- Surrounds an ROV propeller, carries its bearing unit and hangs the whole thruster from a plate.
- Datum: shaft axis; z = 0 on the bearing unit's face, positive toward the propeller.
- Propeller: 380 mm across, 1,000 rpm both ways. Its blade tips run from about z = 65 to 107.
- Bearing unit: 78 mm nose, four M8 threads on a 100 mm circle. A retainer clamps from the other side and needs 32 mm between the two seats.
- Mounting plate: flat, 226 mm from the axis, with M12 screws at z = 16 and 70, 34 mm to either side.
- Thrust 3.6 kN, forward or reverse.
- Water must reach the propeller freely.
- Sea water, painted; 24 a year.

Ring, struts, hub and foot in one piece suit a sand casting at this number. A356 casts well and resists the sea under paint.

The ring is narrowest at z = 16, with a 193 mm inner radius, and opens both ways. That lets the pattern draw from a parting there. The blade tips keep 4 to 5.5 mm of gap, so the bore stays as cast.

Three 12 mm struts hold a 128 mm hub and leave the inlet open. One points straight at the foot, which gives the thrust its shortest way out. They are drafted 2 degrees, with 8 mm fillets at the hub.

At the foot, thrust pulls each screw of a pair with 3.6 × 226 / 54 / 2 = 7.5 kN, so the M12 threads are 23 mm deep in a solid block. The block freezes after the ring, so it needs a riser of its own, or it shrinks porous round the threads.

Only the hub's two faces, its bore and holes, and the foot are machined, from 3 mm of stock on the faces.

The part in build123d (millimetres):

```python
"""Corner duct. Here z = 0 is the parting, midway between the hub's seats, so each z is 16 less than in the brief; the foot is toward +x."""

from math import cos, hypot, radians, sin
from build123d import *

PLATE = 12
FOAM_Z = 970
ROOF_Z = FOAM_Z - PLATE
CORNER_Z = 705
DUCT_WALL = [(213, 0), (203, 110, 2), (196, 110, 2), (193, 0), (198, -30, 5), (212, -30, 5)]
HUB_D, HUB_T, HUB_FACE, STRUTS, STRUT_T, DRAFT, CAST_STOCK = 128, 32, 140, 3, 12, 2, 3
SOLE_T = 15
FOOT_X, FOOT_W, FOOT_L = ROOF_Z - PLATE - SOLE_T - CORNER_Z, 110, 76
FOOT_BOLTS = [(y, z) for y in (-34, 34) for z in (0, 54)]
HOUSING_PCD = 100
SPIGOT_D = 78
BEARING_BORE = 30
ISO = {3: (0.5, 5.5, 2.5, 5.5), 5: (0.8, 8.5, 4, 8), 8: (1.25, 13, 6, 13), 10: (1.5, 16, 8, 16), 12: (1.75, 18, 10, 18), 16: (2, 24, 14, 24), 20: (2.5, 30, 17, 30), 24: (3, 36, 19, 36)}
SMALL_PORT, PORT, PLUG, MAIN_PORT, POWER_PORT = 14, 20, 27, 33, 32  # ISO 9974-1 ports, on whose flat faces the fittings seal, and bulkhead stems
SWIVEL, MAIN_SWIVEL = 22, 36  # ISO 8434-1 cones, 14S and 25S
FINE = {SMALL_PORT: 1.5, PORT: 1.5, PLUG: 2, MAIN_PORT: 2, POWER_PORT: 1.5, SWIVEL: 1.5, MAIN_SWIVEL: 2, BEARING_BORE: 1.5}  # their pitches, and the bearing nut's
X, Y, Z = Vector(1, 0, 0), Vector(0, 1, 0), Vector(0, 0, 1)
ON = (Align.CENTER, Align.CENTER, Align.MIN)
FLIP = Rot(180, 0, 0)


def at(origin, z=Z, x=None):
    """A place with its z axis, and its x axis where that matters."""
    z = Vector(z).normalized()
    return Location(Plane(origin, x if x is not None else (Y if abs(z.X) > 0.9 else X - z * z.X), z))


def polar(radius, angle, about=(0, 0)):
    return about[0] + radius * cos(radians(angle)), about[1] + radius * sin(radians(angle))


def bolt_circle(diameter, count, start=0):
    return [polar(diameter / 2, start + 360 * k / count) for k in range(count)]


def outline(*corners):
    """A polygon; a corner with a third number is rounded to that radius."""
    with BuildSketch() as sketch:
        Polygon(*[c[:2] for c in corners], align=None)
        for x, y, *radius in corners:
            if radius:
                fillet(sketch.vertices().sort_by_distance((x, y, 0))[0], radius[0])
    return sketch.sketch


def turned(*profile, mode=Mode.ADD):
    """Revolves corners (radius, z) about the z axis."""
    revolve(Plane.XZ * outline(*profile), Axis.Z, mode=mode)


def sink(*profile):
    section = Face(Wire.make_polygon([(r, 0, z) for r, z in ((0, 0), *profile)]))
    add(Solid.revolve(section, 360, Axis.Z), mode=Mode.SUBTRACT)


def pitch_of(d):
    """Of a tapped hole."""
    return FINE.get(d) or ISO[round(d)][0]


def tapped(d, depth):
    """A blind thread, drilled three pitches deeper."""
    pitch = pitch_of(d)
    core, floor = (d - pitch) / 2, -depth - 3 * pitch
    sink((d / 2, 0), (d / 2, -depth), (core, -depth), (core, floor), (0, floor - 0.6 * core))


def clear(d):
    return {3: 3.4, 5: 5.5, 8: 9, 10: 11, 12: 13.5, 16: 17.5}[d]


def holes(d, places):
    with Locations(*places):
        Hole(d / 2)


def spider(reach, z0, z1):
    """The hub and three struts, drafted both ways from the parting at z = 0."""
    with BuildSketch() as sketch:
        Circle(HUB_D / 2)
        with PolarLocations(reach / 2, STRUTS):
            Rectangle(reach, STRUT_T)
        fillet(sketch.vertices().filter_by(lambda v: hypot(v.X, v.Y) < HUB_D), 8)
    for z in (z0, z1):
        if z:
            extrude(sketch.sketch, z, taper=DRAFT)


def duct_casting(stock=CAST_STOCK):
    with BuildPart() as casting:
        with BuildSketch(Plane((FOOT_X + stock, 0, 0))) as foot:
            Rectangle(FOOT_X - 175, FOOT_W, align=(Align.MAX, Align.CENTER))
        extrude(foot.sketch, FOOT_L, taper=1)
        extrude(foot.sketch, -22, taper=1)
        Cylinder(200, 400, mode=Mode.SUBTRACT)
        turned(*DUCT_WALL)
        spider(202, -HUB_T / 2 - stock, HUB_T / 2 + stock)
    return casting.part


def machined_hub(z0):
    """Faces, register and bolt holes for the bearing housing."""
    with Locations(Pos(0, 0, z0) * FLIP, Pos(0, 0, z0 + HUB_T)):
        Cylinder(HUB_FACE / 2, 8, align=ON, mode=Mode.SUBTRACT)
    Hole(SPIGOT_D / 2)
    holes(clear(8), bolt_circle(HOUSING_PCD, 4, 45))


with BuildPart() as duct:
    add(duct_casting())
    split(bisect_by=Plane.YZ.offset(FOOT_X), keep=Keep.BOTTOM)
    machined_hub(-HUB_T / 2)
    with Locations(*[at((FOOT_X, y, z), X) for y, z in FOOT_BOLTS]):
        tapped(12, 23)

result = duct.part
```
